The face frame surrounds the robot's visor and forms its cheeks, flush with the head's given outer surface, 270 mm wide. Datum: the nod axis at the neck's centre. A carrier plate, 4 mm thick, has its underside 20 mm up and takes 3.5 × 13 tapping screws 76 mm to each side and 54 forward. The helmet's edge runs above, from 73 to 86 mm up. The visor opening ends in a point 22 mm forward and 49 up. A 4 mm light strip runs along each cheek, from 90 forward and 44 down, through 7 forward and 28 up, to 70 back and 69 up, where its lead goes inside, and on to 150 back. A chin piece joins 9 mm below that line, from 42 forward to the rear. The neck ball has a radius of 62. A hand on the brow can press on the frame with about 140 N. Painted; 80 a year.

The frame is a thin band of a doubly curved head with three edges cut to its neighbours' lines. At 80 a year I print it in PA12, 3 mm thick like the surface it continues.

Two 11 mm bosses rise from the wall to the carrier plate, with 2.7 mm holes 12 mm deep; the screws reach 9 mm into them. The 140 N shared by both is under 1 MPa, so the bosses could carry far more.

The light lies in a groove 4.4 mm wide and 1.4 deep, which leaves 1.6 mm of wall behind it. The groove's lower lip ends in an upright land under the chin. At the back of each cheek a slot of 9.6 by 3.6 mm takes the lead inside.

Below, an opening 144 mm wide leaves 10 mm on each side of the neck ball. It is drawn out 20 mm forward of the axis.

The part in build123d (millimetres):

```python
"""Face frame. It faces -Y, and z = 0 is the floor: the nod axis, the brief's datum, lies at y = 90, z = 1405."""

import functools
import math
from build123d import *

WALL = 3
CHEEK_SLOT = (6, 3.6)
NECK_Y = 90
BALL_TOP = 1398
NOD_Z = 1405
HEAD_ROWS = [(1351, 30, -21, 48), (1358, 51, -30, 112), (1369, 76, -36, 166), (1383, 96, -39, 200), (1400, 111, -42, 226), (1425, 122, -43, 239), (1455, 129, -44, 247), (1484, 135, -41, 256),
             (1503, 133, -38, 247), (1522, 128, -33, 226), (1547, 116, -21, 203), (1575, 94, 3, 181), (1597, 61, 39, 154), (1607, 32, 70, 132), (1610, 12, 90, 114)]
HEAD_FULLNESS, THROAT_D, CHIN_Y = 2.3, 144, 48
BROW_LINE = [(-60, 1460), (0, 1468), (17, 1478), (32, 1488), (58, 1486), (105, 1478), (162, 1483), (270, 1492)]
CHEEK_LINE = [(-60, 1352), (-23, 1356), (0, 1361), (24, 1371), (43, 1385), (60, 1404), (83, 1433), (102, 1458), (120, 1468), (160, 1474), (270, 1483)]
LIP_PLAN, LIP_ROUND = [(0, -40), (75, 29), (100, 42), (100, -60)], 47  # under the chin the lower lip of the light's groove ends in an upright land
RIM_LINE = [(-60, 1536), (-31, 1519), (-8, 1504), (19, 1489), (50, 1475), (68, 1454), (60, 1425), (39, 1397), (12, 1377), (-18, 1363), (-60, 1356)]
CHEEK_LEAD = (160, 1474)
CHEEK_BAND = 9
PILOT = 2.7
HUB_TOP = 20
HEAD_PLATE_Z = NOD_Z + HUB_TOP
FRAME_BOSSES = [(76, 36), (-76, 36)]


def both_ways(points):
    """A half outline (x, y) and its mirror image, as one closed run."""
    return [*points, *((-x, y) for x, y in points[::-1] if x)]


def prism(plane, wire, near, far):
    """The flat wire, drawn in the plane, carried from near to far along the plane's normal."""
    return Solid.extrude(plane.offset(near).from_local_coords(Face(wire)), plane.z_dir * (far - near))


def outline(points, radius=0, rounded=None):
    wire = Wire.make_polygon(points)
    if not radius:
        return wire
    corners = [v for v in wire.vertices() if rounded is None or any(math.dist((v.X, v.Y), p) < 0.01 for p in rounded)]
    return Face(wire).fillet_2d(radius, corners).outer_wire()


def block(x, y, z):
    return Solid.make_box(x[1] - x[0], y[1] - y[0], z[1] - z[0], Plane((x[0], y[0], z[0])))


def rod(d, start, end):
    start, end = Vector(start), Vector(end)
    return Solid.make_cylinder(d / 2, (end - start).length, Plane(start, z_dir=end - start))


def shifted(points, by):
    """An open run of points moved to its left by a distance, with mitred corners."""
    p = [Vector(q) for q in points]
    left = [Vector(-(b - a).Y, (b - a).X).normalized() for a, b in zip(p, p[1:])]
    moves = [left[0], *((a + b) / (1 + a.dot(b)) for a, b in zip(left, left[1:])), left[-1]]
    return [((q + m * by).X, (q + m * by).Y) for q, m in zip(p, moves)]


def evenly(rows, count):
    """Rows at even steps, on curves that pass through the given ones without overshooting."""
    steps = [math.hypot(b[0] - a[0], sum(abs(v - u) for u, v in zip(a[1:], b[1:])) / (len(a) - 1)) for a, b in zip(rows, rows[1:])]
    rates = [[(v - u) / h for u, v in zip(a, b)] for a, b, h in zip(rows, rows[1:], steps)]
    slopes = [rates[0], *([2 * p * q / (p + q) if p * q > 0 else 0 for p, q in zip(a, b)] for a, b in zip(rates, rates[1:])), rates[-1]]
    for i in range(count):
        s, k = i * sum(steps) / (count - 1), 0
        while k < len(steps) - 1 and s > steps[k]:
            s, k = s - steps[k], k + 1
        t, h = s / steps[k], steps[k]
        yield [(1 + 2 * t) * (1 - t) ** 2 * a + t * (1 - t) ** 2 * h * p + t * t * (3 - 2 * t) * b + t * t * (t - 1) * h * q for a, b, p, q in zip(rows[k], rows[k + 1], slopes[k], slopes[k + 1])]


@functools.cache
def head_skin(inset):
    """The helmet's outside, or a surface so far under it."""
    low, top = HEAD_ROWS[0][0], HEAD_ROWS[-1][0]
    _, widest, fore, aft = max(HEAD_ROWS, key=lambda row: row[1])
    full = lambda c: math.copysign(abs(c) ** (2 / HEAD_FULLNESS), c)
    wires = []
    for z, wide, front, back in evenly(HEAD_ROWS, 35):
        ring = [(wide * full(math.sin(t)), (front + back) / 2 + (back - front) / 2 * full(math.cos(t))) for t in (math.radians(a) for a in range(15, 375, 30))]
        points = [(x * (1 - inset / widest), y - inset * (2 * y - fore - aft) / (aft - fore), z - inset * (2 * z - low - top) / (top - low)) for x, y in ring]
        way = sum(((Vector(points[-k]) - Vector(points[k])) * 3 * (math.sqrt(3) - 2) ** k for k in range(1, 7)), Vector())  # closes the ring without a kink
        wires.append(Wire([Edge.make_spline([*points, points[0]], [way, way], parameters=list(range(13)), scale=False)]))
    return Solid.make_loft(wires)


@functools.cache
def head_layer(outer, inner):
    return head_skin(outer) - head_skin(inner)


def side_zone(line, close=None):
    """What a curve in the side view encloses, right across the head; close: the height of the zone's far edge."""
    corners = [line[-1], *([(line[-1][0], close), (line[0][0], close)] if close else []), line[0]]
    return prism(Plane.YZ, Wire([Edge.make_spline(line), *(Edge.make_line(a, b) for a, b in zip(corners, corners[1:]))]), -160, 160)


def belt(circles, place=lambda u, v: (u, v)):
    """A closed run of lines and arcs, anticlockwise round circles (u, v, radius); a negative radius is a hollow."""
    normals = []
    for (u0, v0, r0), (u1, v1, r1) in zip(circles, [*circles[1:], circles[0]]):
        normals.append(math.atan2(v1 - v0, u1 - u0) - math.acos((r0 - r1) / math.hypot(u1 - u0, v1 - v0)))
    at = lambda k, a: place(circles[k][0] + circles[k][2] * math.cos(a), circles[k][1] + circles[k][2] * math.sin(a))
    edges = []
    for k, (a, b) in enumerate(zip([normals[-1], *normals], normals)):
        sweep = (b - a) % math.tau if circles[k][2] > 0 else -((a - b) % math.tau)
        edges += [Edge.make_three_point_arc(at(k, a), at(k, a + sweep / 2), at(k, b)), Edge.make_line(at(k, b), at((k + 1) % len(circles), b))]
    return Wire(edges)


def hole(at, d, depth, above=2):
    """A hole down from a place, along its Z."""
    return at * rod(d, (0, 0, above), (0, 0, -depth))


def pattern(size, centre=(0, 0)):
    """The corners of a rectangle; two points where one side is 0."""
    return sorted({(centre[0] + i * size[0] / 2, centre[1] + j * size[1] / 2) for i in (1, -1) for j in (1, -1)})


def slit(plane, ends, width, near, far):
    return prism(plane, belt([(*end, width / 2) for end in ends]), near, far)


CUT = Mode.SUBTRACT
WIDE = (-400, 400)


def cheek_zone(by):
    return side_zone(shifted(CHEEK_LINE, by), 1300)


def chin_zone(grow):
    return cheek_zone(grow - CHEEK_BAND) & block(WIDE, (CHIN_Y - grow, 400), (1300, 1600))


def throat():
    return slit(Plane.XY, [(0, NECK_Y - 20), (0, NECK_Y + 4)], THROAT_D, 1300, BALL_TOP)


def carrier_bosses(places):
    """Bosses from the wall up to the head carrier"""
    return [(rod(11, (x, y, 1340), (x, y, HEAD_PLATE_Z)) & head_skin(1.8)) - hole(Pos(x, y, HEAD_PLATE_Z), PILOT, 12) for x, y in places]


with BuildPart() as frame:
    add(head_layer(0, WALL) - side_zone(BROW_LINE, 1700) - side_zone(RIM_LINE) - chin_zone(0))
    before_lip = prism(Plane.XY, outline(both_ways(LIP_PLAN), LIP_ROUND, LIP_PLAN[:1]), 1340, BALL_TOP)
    add((cheek_zone(2.2) - (cheek_zone(-2.2) - before_lip)) - head_skin(1.4), mode=CUT)  # the light's groove
    add(carrier_bosses(FRAME_BOSSES))
    add([throat(), slit(Plane.YZ, pattern((CHEEK_SLOT[0], 0), CHEEK_LEAD), CHEEK_SLOT[1], -150, 150)], mode=CUT)

result = frame.part
```
